- Leads air from a robot vacuum's dust box to its blower, at 2,200 Pa below the room's pressure. 300,000 a year.
- Datum: the robot's centre on the floor; x left, y rearward, z up.
- Box: window 66 × 32, centred at x 56, z 42. Its rear wall lies at y 46 at z 71 and leans forward by 0.6 degrees toward the bottom. The box slides down past the duct; leave 2 mm between them for a foam ring, 4 thick and 4.3 wide, round the window.
- Blower: inlet 27 across, facing down at (64, 104), underside at z 30. A rubber collar needs a 33 mm hole at z 27.
- The chassis floor (z 12.8) closes the duct below, over a gasket 1.4 thick when squeezed.
- Screw bosses, 6.2 across, tops at z 20.5: (12.2, 55), (99.8, 55), (43.5, 121.2).
- Room: z 64.4 at most; behind y 65 only z 29.

With the floor as its fourth side, the duct can be a single PC-ABS moulding, open below, so the core simply draws out.

It has a tall part behind the box, up to z = 64, and a low channel under the blower, up to z = 27. The walls are 2.4 mm thick. The channel is 11.8 mm high and narrows from about 66 mm by the box to 51 mm where the blower's inlet begins. That leaves 600 mm² there, against 573 mm² in the inlet itself, so it doesn't throttle the air.

The front has a grille of 18 openings, 9.3 × 8.9 mm each, together about 1,500 mm². Its bars keep fingers and a loose filter out of the blower, and stiffen the wall behind the seal. A groove 1 mm deep holds the foam ring, so the sliding box can't push it off. The foam is squeezed from 4 to 3 mm. One slide forms grille and groove.

The front wall leans by 0.6 degrees. That is the mould's draft, and it keeps the gap to the box even. Three cups fit over the chassis bosses and take the screws.

The model, in build123d:

```python
"""Inlet duct."""

from functools import cache
from math import acos, atan2, cos, degrees, dist, radians, sin, tan
from build123d import *

def polar(radius, angle, centre=(0, 0)):
    return centre[0] + radius * cos(radians(angle)), centre[1] + radius * sin(radians(angle))


SIDES = (1, -1)  # left, right
DRAFT, PLAIN_WALL = 0.6, 3  # degrees; walls up to 3 high go without
COVE = 1.2
LEAD_IN = 0.4
GASKET_GAP = 1.4
CLEAR = 3.2
BOSS = 6.2
FLOOR_TOP = 12.8
BOX_REAR = 46
BOX_TOP = 71
BOX_WALL = 2.4
SEAL_GAP = 2
SEAL_GROOVE = 1
FILTER_X = 56
AIR_W = 66
AIR_Z0 = 26
AIR_Z1 = 58
FAN = (64, 104)
FAN_INLET = 30
DUCT_HALF, DUCT_REAR, DUCT_TOP, DUCT_LOW, DUCT_R, DUCT_SEAT = 40, 62, 64, 27, 23, 20.5
DUCT_FOOT = FLOOR_TOP + GASKET_GAP
DUCT_FRONT = BOX_REAR + SEAL_GAP - (BOX_TOP - DUCT_FOOT) * tan(radians(DRAFT))
DUCT_SCREWS = [(FILTER_X + s * (DUCT_HALF + 3.8), 55) for s in SIDES] + [polar(DUCT_R + 3.8, 140, FAN)]


def outline(*corners):
    """A polygon; a corner's third number is its radius."""
    with BuildSketch(mode=Mode.PRIVATE) as sketch:
        Polygon(*[corner[:2] for corner in corners], align=None)
        for x, y, radius in (corner for corner in corners if len(corner) > 2 and corner[2]):
            fillet(sketch.vertices().sort_by_distance((x, y, 0))[0], radius)
    return sketch.sketch


def rect(x0, x1, y0, y1, radius=0):
    return outline((x0, y0, radius), (x1, y0, radius), (x1, y1, radius), (x0, y1, radius))


def tiles(spots, width, length, radius=0):
    with BuildSketch(mode=Mode.PRIVATE) as sketch:
        with Locations(*spots):
            RectangleRounded(width, length, radius) if radius else Rectangle(width, length)
    return sketch.sketch


def discs(spots, diameter, bore=0):
    with BuildSketch(mode=Mode.PRIVATE) as sketch:
        with Locations(*spots):
            Circle(diameter / 2)
            if bore:
                Circle(bore / 2, mode=Mode.SUBTRACT)
    return sketch.sketch


def hull(circles, more=0):
    """The outline that a belt takes round circles, each (centre, radius)."""
    circles, tangents = [(c, r + more) for c, r in circles], []
    for (a, ra), (b, rb) in ((p, q) for p in circles for q in circles if p is not q):
        normal = degrees(atan2(b[1] - a[1], b[0] - a[0]) - acos((ra - rb) / dist(a, b))) % 360
        out = polar(1, normal)
        if all((c[0] - a[0]) * out[0] + (c[1] - a[1]) * out[1] + r <= ra + 1e-6 for c, r in circles):
            tangents.append((normal, polar(ra, normal, a), b, rb))
    tangents.sort()
    with BuildSketch(mode=Mode.PRIVATE) as sketch:
        with BuildLine():
            for (normal, start, centre, radius), following in zip(tangents, tangents[1:] + tangents[:1]):
                Line(start, polar(radius, normal, centre))
                CenterArc(centre, radius, normal, (following[0] - normal) % 360)
        make_face()
    return sketch.sketch


def prisms(sketch, z0, z1, draft=None, edge=0):
    """A sketch's faces, extruded from z0 to z1. They narrow on the way by the draft, and end in an edge of that radius."""
    draft = DRAFT * (abs(z1 - z0) > PLAIN_WALL + 1e-6) if draft is None else draft
    solids = [Solid.extrude(Pos(0, 0, z0) * face, (0, 0, z1 - z0)) for face in sketch.faces()]
    if draft:
        neutral = Plane((0, 0, z0), z_dir=(0, 0, z1 - z0))
        solids = [solid.draft([face for face in solid.faces() if abs(face.normal_at().Z) < 0.5], neutral, draft) for solid in solids]
    return [solid.fillet(edge, solid.edges().filter_by_position(Axis.Z, z1 - 0.01, z1 + 0.01)) for solid in solids] if edge else solids


def pad(sketch, z0, z1, draft=None, mode=Mode.ADD, plane=Plane.XY, edge=0):
    add([plane.location * solid for solid in prisms(sketch, z0, z1, draft, edge)], mode=mode)


def pocket(sketch, z0, z1, draft=None, plane=Plane.XY, edge=0):
    pad(sketch, z0, z1, draft, Mode.SUBTRACT, plane, edge)


def new_corners(builder, z):
    """The inside corners that the last feature makes with the floor at that height."""
    return builder.edges(Select.NEW).filter_by_position(Axis.Z, z - 0.01, z + 0.01)


def turned(*corners, at=((0, 0),), mode=Mode.ADD):
    """Revolves a profile of (radius, z) about an upright axis through each spot."""
    solid = Solid.revolve((Plane.XZ * outline(*corners)).face(), 360, Axis.Z)
    add([Pos(*spot) * solid for spot in at], mode=mode)


def holes(spots, diameter, mouth, end, lead_in=LEAD_IN):
    """Straight holes with a lead-in at the mouth."""
    way, radius = (1 if end > mouth else -1), diameter / 2
    entry = [(radius + lead_in, mouth), (radius, mouth + way * lead_in)] if lead_in else [(radius, mouth)]
    turned((0, mouth), *entry, (radius, end), (0, end), at=spots, mode=Mode.SUBTRACT)


ACROSS = Plane(origin=(0, 0, 0), x_dir=(-1, 0, 0), z_dir=(0, 1, 0))  # an upright sketch that is extruded to the rear


def on_rear_wall(offset):
    """A plane on the box's leaning rear wall, or that far behind it; its y is the height."""
    return Plane(origin=(0, BOX_REAR + offset - BOX_TOP * tan(radians(DRAFT)), 0), x_dir=(-1, 0, 0), z_dir=(0, cos(radians(DRAFT)), -sin(radians(DRAFT))))


def air_window(more=0):
    return rect(-FILTER_X - AIR_W / 2 - more, -FILTER_X + AIR_W / 2 + more, AIR_Z0 - more, AIR_Z1 + more, 3 + more)


def grille_openings():
    """With the groove round them that backs the seal."""
    columns, rows = 6, 3
    width, height = (AIR_W - 0.4) / columns, (AIR_Z1 - AIR_Z0 - 0.4) / rows
    spots = [(-FILTER_X + width * (i - (columns - 1) / 2), (AIR_Z0 + AIR_Z1) / 2 + height * (j - (rows - 1) / 2)) for i in range(columns) for j in range(rows)]
    with BuildPart(mode=Mode.PRIVATE) as openings:
        pad(air_window(4.9) - air_window(0.4), DUCT_FRONT - 5, DUCT_FRONT + 4, 0, plane=ACROSS)
        pocket(air_window(10), 0, 10, 0, on_rear_wall(SEAL_GAP + SEAL_GROOVE))
        pad(tiles(spots, width - 1.6, height - 1.6), DUCT_FRONT - 5, DUCT_FRONT + 4, 0, plane=ACROSS)
    return openings.part


def duct_plans(inset):
    """The duct's tall part behind the box, and its low channel to the blower."""
    return (rect(FILTER_X - DUCT_HALF + inset, FILTER_X + DUCT_HALF - inset, DUCT_FRONT + inset, DUCT_REAR - inset, max(3.4 - inset, 2)),
            hull([((FILTER_X - 20, DUCT_REAR), 12), ((FILTER_X + 27, DUCT_REAR), 12), (FAN, DUCT_R)], -inset))


@cache
def make_inlet_duct():
    """Open below, where the chassis's floor closes it over a gasket."""
    with BuildPart() as duct:
        pad(discs(DUCT_SCREWS, BOSS + 4.6), DUCT_FOOT, DUCT_SEAT + 2)
        tall, low = duct_plans(0)
        pad(low, DUCT_FOOT, DUCT_LOW)
        pad(tall, DUCT_FOOT, DUCT_TOP)
        fillet([edge for edge in new_corners(duct, DUCT_LOW) if edge.length > DUCT_HALF and edge.center().Y > DUCT_REAR - 1], COVE)
        for plan, top in zip(duct_plans(BOX_WALL), (DUCT_TOP, DUCT_LOW)):
            pocket(plan, DUCT_FOOT, top - BOX_WALL, edge=COVE)
        pocket(discs(DUCT_SCREWS, BOSS + 0.6), DUCT_FOOT, DUCT_SEAT)
        holes(DUCT_SCREWS, CLEAR, DUCT_SEAT + 2, DUCT_SEAT, 0)
        holes([FAN], FAN_INLET + 3, DUCT_LOW, DUCT_LOW - BOX_WALL)
        add(grille_openings(), mode=Mode.SUBTRACT)
    return duct.part


result = make_inlet_duct()
```
